Design the upright that forms the free edge of a water-cooled rack door; 2,000 a year. Datum: x from the door's outer face into the rack, y from its middle toward the hinge, z up (mm).

- Sill ends at z = 13.5, top cap starts at 2,010.5; both are welded on. The cap's front edge folds down to z = 1,950, its back on x = 22, and the inside of that bend reaches down to z = 2,009. Both front panels lap onto the upright at x = 22, y = -248 to -235.
- The back panel lies on x = 120, with M5 screws at y = -325, z = 110, 620, 1,140, 1,260 and 1,910.
- The door's side is y = -345. Sill and back panel are clipped 52 mm at the lower back corner.
- A latch pocket fills z = 900 to 1,100, from the side in to y = -305 and back to x = 100. Its 5 mm hook passes rearward at y = -325, z = 1,031 to 1,054, and pulls with 60 N.
- Vent valves at z = 1,825 to 1,854 and 1,925 are reached from outside.
- The next door, open, has a corner at (52, -343) and a face running from there to (0, -313).

The next door's open corner decides the section. A square edge would stand in its way, so the front corner is chamfered by 59 mm at 45°, which leaves about 4 mm.

The stile is one strip of 1.5 mm DC01 steel, laser-cut and given five folds: back flange, side, chamfer, front, and a step back to the lip under the front panels. All folds have a 4 mm inside radius, so one tool makes them. It is powder-coated after welding.

The back flange is 40 mm wide and takes five clinch nuts for the panel, which covers the stile's back. A 10 x 28 mm slot in it passes the hook with room to spare.

The pocket's opening cuts through chamfer and side. Above it, a window from z = 1,210 to 1,996 gives a hand access to both vents. It removes most of the side and chamfer there and leaves two strips: the back one relies on the screwed back panel for stiffness, the front one on the front panel spot-welded to its lip. The top of the lip is cut away for the cap's fold, and the lower back corner follows the clipped sill.

The model, in CadQuery:

```python
"""Latch stile."""

import cadquery as cq

SKIN = 1.5
STILE_R = 4
HALF, DEPTH, BOTTOM, TOP = 345, 120, 12, 2012
LIP_X, LIP_Y, BAY_Y, STILE_Y = 22, 235, 250, 272  # the recessed middle, and where the stiles' fronts begin
LATCH_BEVEL = 59
FLANGE_Y = 305
LATCH_STILE = [(DEPTH, -FLANGE_Y), (DEPTH, -HALF), (LATCH_BEVEL, -HALF), (0, LATCH_BEVEL - HALF), (0, -STILE_Y), (LIP_X, -BAY_Y), (LIP_X, -LIP_Y)]
WINDOW_Z, WINDOW_X = (1210, 1996), (5, 108)
HEEL = 52
CLINCH_HOLE = 6.4
HANDLE_FEET = (1140, 1260)
STILE_SCREWS = [(20 - HALF, z) for z in (110, 620, *HANDLE_FEET, 1910)]
POCKET_X, POCKET_Y, POCKET_Z = 100, -305, (900, 1100)
LEVER_AT = (88, -325, 1052)
SLOT_W = 10
SLOT_Z = (-25, 3)


def beside(path, distance):
    """The path moved to its right."""
    points = [cq.Vector(*p) for p in path]
    sides = [(b - a).cross(cq.Vector(0, 0, 1)).normalized() for a, b in zip(points, points[1:])]
    return [p + (u + v) * (distance / (1 + u.dot(v))) for p, u, v in zip(points, sides[:1] + sides, sides + sides[-1:])]


def folded(path, low, high, t=SKIN, r=STILE_R):
    """A sheet folded along the path, with the metal on its right, between two heights."""
    face, back = beside(path, 0), beside(path, t)
    sheet = cq.Workplane("XY", origin=(0, 0, low)).polyline(back + face[::-1]).close().extrude(high - low)
    for i in range(1, len(path) - 1):
        turns_left = (face[i] - face[i - 1]).cross(face[i + 1] - face[i]).z > 0
        inner, outer = (face[i], back[i]) if turns_left else (back[i], face[i])
        # the inside of the bend goes first, so the sheet never gets cut through
        for corner, radius in ((inner, r), (outer, r + t)):
            middle = (corner.x, corner.y, (low + high) / 2)
            sheet = sheet.edges(cq.selectors.NearestToPointSelector(middle)).fillet(radius)
    return sheet


def cutout(path, low, high):
    """What a stile loses along a stretch of its section, between two heights."""
    outline = beside(path, 2 * SKIN) + beside(path, -SKIN)[::-1]
    return cq.Workplane("XY", origin=(0, 0, low)).polyline(outline).close().extrude(high - low)


def round_corner(front, back):
    return [(back, -HALF), (LATCH_BEVEL, -HALF), (front, LATCH_BEVEL - HALF - front)]


foot, fold = BOTTOM + SKIN, STILE_R + SKIN
heel = foot + HEEL - fold

screw_holes = (
    cq.Workplane("YZ", origin=(DEPTH, 0, 0))
    .pushPoints(STILE_SCREWS)
    .circle(CLINCH_HOLE / 2)
    .extrude(-SKIN)
)
heel_front = (
    cq.Workplane("XZ", origin=(0, -HALF, 0))
    .polyline([(DEPTH - HEEL, foot), (DEPTH, foot), (DEPTH, heel), (DEPTH - fold, heel)])
    .close()
    .extrude(-fold)
)
heel_side = (
    cq.Workplane("YZ", origin=(DEPTH, 0, 0))
    .polyline([(fold - HALF, foot), (HEEL - HALF, foot), (fold - HALF, heel)])
    .close()
    .extrude(-SKIN)
)
hook_slot = (
    cq.Workplane("YZ", origin=(DEPTH, LEVER_AT[1], LEVER_AT[2] + sum(SLOT_Z) / 2))
    .rect(SLOT_W, SLOT_Z[1] - SLOT_Z[0])
    .extrude(-SKIN)
    .edges("|X")
    .fillet(2)
)

result = (
    folded(LATCH_STILE, BOTTOM + SKIN, TOP - SKIN)
    .cut(cutout([(LIP_X - 3, -BAY_Y - 3), *LATCH_STILE[-2:]], TOP - 3 * SKIN, TOP))  # room for the top cap's fold
    .cut(screw_holes)
    .cut(cutout(round_corner(*WINDOW_X), *WINDOW_Z))  # the vents are reached here
    .cut(cutout(round_corner(LATCH_BEVEL - HALF - POCKET_Y + SKIN, POCKET_X), *POCKET_Z))
    .cut(heel_front)
    .cut(heel_side)
    .cut(hook_slot)
)
```
